On the back of a blood-processing instrument, an upright 10 mm pole for bags must slip in and out by hand. The part is held to a 2 mm steel panel by two M4 screws from inside, one 36 mm above the other, and the pole stands on their line. Above it, the case overhangs the panel by 7 mm, and the screen's side is 6 mm from the pole, 220 mm above the part's top. The pole carries 2 kg hung 100 mm to any side. It meets drips and disinfectant; 300 a year.

The pole has to stay upright with a load to one side, which asks for a deep, close hole. A block of 6061-T6, 24 × 26 × 60 mm, is milled and anodised, with a 10.2 mm hole 48 mm deep and a 6 mm drain through its floor. The 0.2 mm of play lets the pole lean 0.2 / 48, or about 1 mm at the screen's top edge, well within the 6 mm.

The hole opens upward. Closed at the bottom, it would fill with 4 ml of drips and disinfectant while the pole is out, and keep them out of a cloth's reach. So the drain runs on the same axis down through the 12 mm of metal below, and the pole rests on the rim around it. What runs out falls 32 mm to the side of the mains inlet's middle, clear of its plug.

The hole's axis is 17 mm from the panel. The pole then passes the overhanging case with 5 mm to spare, and 11.9 mm of metal remains behind the hole for two blind M4 threads, 7.5 mm deep.

With the bags hung straight out from the panel, the upper screw is pulled with 20 × (100 + 17) / 36 = 65 N, little for an M4 thread in aluminium.

The model, in FreeCAD:

```python
"""Pole socket."""

import math

import FreeCAD as App
import Part
from FreeCAD import Vector

SIDES = (-1, 1)
PITCH = {2.5: 0.45, 3: 0.5, 4: 0.7, 5: 0.8, 6: 1, 8: 1.25, 10: 1}  # M10 is the fine thread of fluid fittings
POLE_BLOCK, POLE_D, POLE_OUT, POLE_SCREW = (26, 24, 60), 10, 17, 18


def tan(angle):
    return math.tan(math.radians(angle))


Y = Vector(0, 1, 0)
Z = Vector(0, 0, 1)


def drill(shape, points, way, d, depth):
    """Holes that open towards way and run the other way into the shape."""
    return shape.cut([Part.makeCylinder(d / 2, depth, p, way * -1) for p in points])


def blind(shape, points, way, d, depth):
    """A blind hole that ends in the drill's point."""
    shape = drill(shape, points, way, d, depth)
    return shape.cut([Part.makeCone(d / 2, 0, d / 2 * tan(20), p - way * depth, way * -1) for p in points])


def tapped(shape, points, way, d, depth):
    """A blind thread, with the tap drill three pitches deeper."""
    shape = drill(shape, points, way, d, depth)
    return blind(shape, points, way, d - PITCH[d], depth + 3 * PITCH[d])


POLE_DEPTH, POLE_DRAIN = 48, 6  # the pole rests on the rim round the drain


def make_pole_socket():
    """Takes the bag pole. Its back lies on z = 0; the pole stands along y."""
    socket = Part.makeBox(POLE_BLOCK[1], POLE_BLOCK[2], POLE_BLOCK[0],
                          Vector(-POLE_BLOCK[1] / 2, -POLE_BLOCK[2] / 2, 0))
    top = Vector(0, POLE_BLOCK[2] / 2, POLE_OUT)
    socket = blind(socket, [top], Y, POLE_D + 0.2, POLE_DEPTH)
    socket = drill(socket, [top], Y, POLE_DRAIN, POLE_BLOCK[2])  # lets drips out at the bottom
    socket = tapped(socket, [Vector(0, s * POLE_SCREW, 0) for s in SIDES], Z * -1, 4, 7.5)
    return socket.removeSplitter()


result = make_pole_socket()
Part.show(result)
```
